Pushing the piston of a sealant cartridge with up to 1,000 N is the job of this part, which must enter the cartridge's 46 mm bore although the rod that carries it can stray about 2 mm off centre. The rod is 7 mm round and ends in a tenon 4 mm thick between flats, whose spread tip stands 3 mm ahead of the part's back face and must not touch the piston. At the ends of its travel the part also stops the rod: behind, on a collar 10.3 mm across; in front, on a face with a 28 mm slot. It must turn with the rod, and 200,000 a year are needed.

I press this from 2 mm S355 sheet and zinc plate it. At 39 mm across it has 3.5 mm of room all round in the cartridge, more than the rod strays, and it still covers most of the piston.

The disc is dished 3 mm forward. The rim therefore stands 5 mm ahead of the back face and meets the piston first, with the rod's tip 2 mm behind it. The slope between centre and rim also stiffens the sheet. It is shallow with rounded corners, so it forms easily.

The hole follows the tenon, 7.15 mm round with flats 4.15 mm apart, so the disc turns with the rod and cannot slip round. The rod's shoulders bear on the flat centre. That same flat meets the collar when the rod is pulled back, and in front the rim is too wide to pass the 28 mm slot.

The part in CadQuery (millimetres):

```python
"""Thrust disc."""

import math

import cadquery as cq

ROD_D = 7
TENON_T = 4
TENON_PLAY = 0.15
DISC_T, DISC_R, DISH = 2, 19.5, 3  # enters the piston of the standard 10 oz cartridge
DISC_FACE = [(0, 0), (5, 0, 5), (14.5, DISH, 4), (DISC_R, DISH)]

# Ends of the two bends, on the lower face and on the upper face
(x1, z1, r1), (x2, z2, r2) = DISC_FACE[1:3]
slope = math.atan2(z2 - z1, x2 - x1)
c, s, t = math.cos(slope), math.sin(slope), math.tan(slope / 2)
lower = [
    (x1 - r1 * t, z1),
    (x1 + r1 * t * c, z1 + r1 * t * s),
    (x2 - r2 * t * c, z2 - r2 * t * s),
    (x2 + r2 * t, z2),
]
normals = [(0, 1), (-s, c), (-s, c), (0, 1)]
upper = [(x + DISC_T * nx, z + DISC_T * nz) for (x, z), (nx, nz) in zip(lower, normals)]

disc = (
    cq.Workplane("XZ")
    .moveTo(0, 0)
    .lineTo(*lower[0])
    .tangentArcPoint(lower[1], relative=False)
    .lineTo(*lower[2])
    .tangentArcPoint(lower[3], relative=False)
    .lineTo(DISC_R, DISH)
    .lineTo(DISC_R, DISH + DISC_T)
    .lineTo(*upper[3])
    .tangentArcPoint(upper[2], relative=False)
    .lineTo(*upper[1])
    .tangentArcPoint(upper[0], relative=False)
    .lineTo(0, DISC_T)
    .close()
    .revolve(360, (0, 0), (0, 1))
)

tenon = (
    cq.Workplane("XY")
    .circle((ROD_D + TENON_PLAY) / 2)
    .extrude(DISC_T)
    .intersect(
        cq.Workplane("XY").box(2 * ROD_D, TENON_T + TENON_PLAY, DISC_T, centered=(True, True, False))
    )
)

result = disc.cut(tenon)
```
